The spinning bell of a drone's outrunner motor needs a ring that holds its magnets and closes their magnetic circuit. Take the seating face of the bell's cap as datum and measure downward. The cap has a 44.05 mm spigot, 2.4 mm deep, for a press fit, and a rim of 46 mm diameter that the ring should not overhang. Twenty-two magnets, 15 g in all, form a 43.95 mm circle from 2.5 to 16.5 mm and are bonded in. The fixed winding inside reaches down to 19 mm, and the motor plate lies at 25 mm. The bell turns at up to 7,000 rpm and passes 0.6 N m. Air blows through the motor, so the ring meets damp and dust. Yearly need: 24,000.

Only a magnetic material can close the circuit between neighbouring poles, which settles on mild steel. The ring is turned and bored from tube in one chucking, so its bore and end face run true to each other. Nickel plating keeps rust off.

The bore is 44 mm. That leaves 0.05 mm on the diameter for the magnets' adhesive and gives the cap's spigot 0.05 mm of interference. A 0.3 mm chamfer leads the spigot in. The outside is 46 mm, flush with the cap, so the wall is 1 mm.

The press fit is the ring's main load. It stretches the upper end by at most 0.05 mm in 44 mm, or 0.11%. If the cap didn't give at all, that would be about 240 MPa, just over mild steel's yield of 235 MPa. The cap does give, and mild steel stretches far more than this before it cracks, so at worst the ring yields slightly and keeps its grip. At 7,000 rpm the magnets press outward with about 170 N in all, which adds less than 2 MPa of hoop stress. It also presses them onto their glue instead of pulling them off.

The ring is 20 mm long, so it covers the winding's ends by 1 mm and stays 5 mm clear of the motor plate. A shallow groove runs round the outside near the lower edge.

The model, in FreeCAD:

```python
"""Flux ring. z = 0 is its lower edge, and the cap seats on its upper end, at z = 20."""

import FreeCAD as App
import Part
from FreeCAD import Vector

EDGE = 0.3  # lead-in chamfer
BELL_D = 46
RING_BORE = 44
RING_H = 20
RING_SEAM = (2.6, 0.7, 0.25)  # groove over the bell's lower band: height, width, depth


def outline(points):
    """A closed outline on the XZ plane."""
    corners = [Vector(x, 0, z) for x, z in points]
    return Part.Face(Part.makePolygon(corners + corners[:1]))


RING_INSIDE = [(RING_BORE / 2 + EDGE, RING_H), (RING_BORE / 2, RING_H - EDGE), (RING_BORE / 2, 0)]
SEAM_OUTSIDE = [
    (BELL_D / 2, RING_SEAM[0]),
    (BELL_D / 2 - RING_SEAM[2], RING_SEAM[0]),
    (BELL_D / 2 - RING_SEAM[2], RING_SEAM[0] + RING_SEAM[1]),
    (BELL_D / 2, RING_SEAM[0] + RING_SEAM[1]),
]

profile = outline([(BELL_D / 2, 0), *SEAM_OUTSIDE, (BELL_D / 2, RING_H), *RING_INSIDE])

result = profile.revolve(Vector(0, 0, 0), Vector(0, 0, 1), 360)
Part.show(result)
```
